Two of these conductors, half a turn apart about the centre of a 17 × 36 × 0.63 mm alumina tile, carry a relay's 20 A between terminal bars, thyristor chips and jumpers. From that centre, each takes two bar feet 3 mm wide, 4.2 to 7.2 mm to either side and 11.2 to 14.7 mm up; a 6.35 mm square chip centred 3.85 mm left and 2.3 mm down; and a 2.4 × 3.6 mm jumper foot centred 4.6 mm left and 3.2 mm up, all soldered in one oven pass during which it must not shift. Under silicone gel the pair stands at 651 V peak and needs 1 mm between its halves, with at least 3 mm round the tile's edge to the earthed copper behind, which stops 1.3 mm short of that edge; yearly need is 200,000.

The bar's feet sit at both sides of the tile while the chip and jumper sit on one, which gives an L. Its head, 14.4 × 6.2 mm, takes both feet. Its leg is 6.7 mm wide, so the 6.35 mm chip has about 0.17 mm of copper showing on each side. Two identical pads, one turned half a turn, interlock with a 1 mm gap, so one die makes both.

The pad is blanked from 0.3 mm oxygen-free copper foil and left bare, then bonded directly to the alumina. With no solder under it, it can't float when the parts on top are soldered. All 20 A pass through the leg's 6.7 × 0.3 mm section, but over about 10 mm that wastes only 20² × 0.0000172 × 10 / 2.0 = 0.034 W.

A bare border of 1.3 mm makes the path round the tile's edge 1.3 + 0.63 + 1.3 = 3.2 mm.

The part in build123d (millimetres):

```python
"""Substrate pad."""

from build123d import *

CERAMIC = (17, 36)
FOIL_T = 0.3
FOIL_BORDER = 1.3
FOIL_R = 0.4
PAD_GAP, PAD_HEAD = 1, 6.2
PAD_X, PAD_Y = CERAMIC[0] / 2 - FOIL_BORDER, CERAMIC[1] / 2 - FOIL_BORDER
PAD_OUTLINE = [(PAD_X, PAD_Y), (-PAD_X, PAD_Y), (-PAD_X, PAD_HEAD + PAD_GAP - PAD_Y), (-PAD_GAP / 2, PAD_HEAD + PAD_GAP - PAD_Y),
               (-PAD_GAP / 2, PAD_Y - PAD_HEAD), (PAD_X, PAD_Y - PAD_HEAD)]

with BuildPart() as pad:
    with BuildSketch() as outline:
        Polygon(*PAD_OUTLINE, align=None)
        fillet(outline.vertices(), FOIL_R)
    extrude(amount=FOIL_T)

result = pad.part
```
